Three reaction wheels steer a satellite and must sit square to each other, in one corner of its lower deck. We need two of these mounts a year. Each wheel is a box 47 mm square and 20 mm high, about 160 g. Its base has a 22 mm pilot 1.5 mm long, and two M2.5 screws, 19.5 mm off the axis both ways on one diagonal, stand out 3 mm. Measured from the corner's side wall, end wall and floor, the axes are: first wheel 48.5 from the end and 30.5 up; second 40 from the side and 30.5 up; third, upright, 48.5 from side and end. The corner's radius is 6.5 mm. M2.5 screws come up through the floor at (side, end) = (13, 66), (13, 14), (64, 14) and (50, 68), and 3 mm dowels at (13, 40) and (50, 14). Screws and dowels stand 3.5 mm above the floor. Launch brings 10 g.

Squareness decides the form. Three plates screwed together would add up their errors, so I mill one open corner from a block of 6061: a floor and two walls, each 4 mm thick. Each wheel's screws reach 3 mm into that, and its pilot sits in a 22 mm bore. At 10 g a wheel pulls with 16 N, which such a wall carries easily.

The bracket is 71.5 mm square and 54 mm high, so its edges end level with the wheels. Inside, the three boxes pass each other with 0.5 mm between them, and the open sides let each be brought in along its own axis: the second wheel, then the first, then the third.

The outside stands 0.5 mm off the deck's walls, and its upright corner has a 10.5 mm radius to clear the deck's 6.5 mm. Inside, the upright corner is 6.5 mm, which suits a long cutter. Two 3.1 mm holes drop over the dowels, and four M2.5 threads take the floor screws.

The part in FreeCAD (millimetres):

```python
"""Wheel bracket, in the satellite's coordinates with z up: the deck's side wall is at x = -40, its end wall at y = 150 and its floor at z = -49.5."""

import FreeCAD as App
import Part
from FreeCAD import Vector

BOTTOM = -52
SKIN = 2.5
ROOM_CORNER = 6.5
FLOOR = BOTTOM + SKIN
DOWEL_HOLE = 3.1
BOARD_W = 90
WHEEL_SCREWS = 39
WHEEL_PILOT = 22
CORNER_X, CORNER_Y, CORNER_T, CORNER_RIGHT, CORNER_FRONT, CORNER_TOP = -39.5, 149.5, 4, 32, 78, 4.5
WHEEL_Y, WHEEL_Z, WHEEL_X = 101.5, -19, 8.5
CORNER_SCREWS, CORNER_DOWELS = ((-27, 84), (-27, 136), (24, 136), (10, 82)), ((-27, 110), (10, 136))
SIDES = (-1, 1)

# Each wheel's centre, drilling direction and the diagonal its screws lie on
WHEELS = [
    (Vector(CORNER_X + CORNER_T, WHEEL_Y, WHEEL_Z), Vector(-1, 0, 0), Vector(0, -1, 1)),
    (Vector(0, CORNER_Y - CORNER_T, WHEEL_Z), Vector(0, 1, 0), Vector(-1, 0, 1)),
    (Vector(WHEEL_X, WHEEL_Y, FLOOR + CORNER_T), Vector(0, 0, -1), Vector(1, 1, 0)),
]


def hole(d, depth, at, direction):
    return Part.makeCylinder(d / 2, depth, at, direction)


def slab(width, length, radius, thickness, x, y, z):
    """A box raised from z by its thickness, with its left back corner at x, y rounded."""
    box = Part.makeBox(width, length, thickness, Vector(x, y - length, z))
    corner = Vector(x, y, z + thickness / 2)
    edges = [e for e in box.Edges if e.CenterOfMass.distanceToPoint(corner) < 0.001]
    return box.makeFillet(radius, edges)


bracket = slab(CORNER_RIGHT - CORNER_X, CORNER_Y - CORNER_FRONT, ROOM_CORNER + CORNER_T, CORNER_TOP - FLOOR, CORNER_X, CORNER_Y, FLOOR)
room = slab(2 * BOARD_W, 2 * BOARD_W, ROOM_CORNER, CORNER_TOP - FLOOR, CORNER_X + CORNER_T, CORNER_Y - CORNER_T, FLOOR + CORNER_T)
bracket = bracket.cut(room)

holes = []
for centre, direction, diagonal in WHEELS:
    holes.append(hole(WHEEL_PILOT, CORNER_T, centre, direction))
    for k in SIDES:
        holes.append(hole(2.5, CORNER_T, centre + diagonal * (k * WHEEL_SCREWS / 2), direction))
for x, y in CORNER_SCREWS:
    holes.append(hole(2.5, CORNER_T, Vector(x, y, FLOOR), Vector(0, 0, 1)))
for x, y in CORNER_DOWELS:
    holes.append(hole(DOWEL_HOLE, CORNER_T, Vector(x, y, FLOOR), Vector(0, 0, 1)))

result = bracket.cut(holes).removeSplitter()
Part.show(result)
```
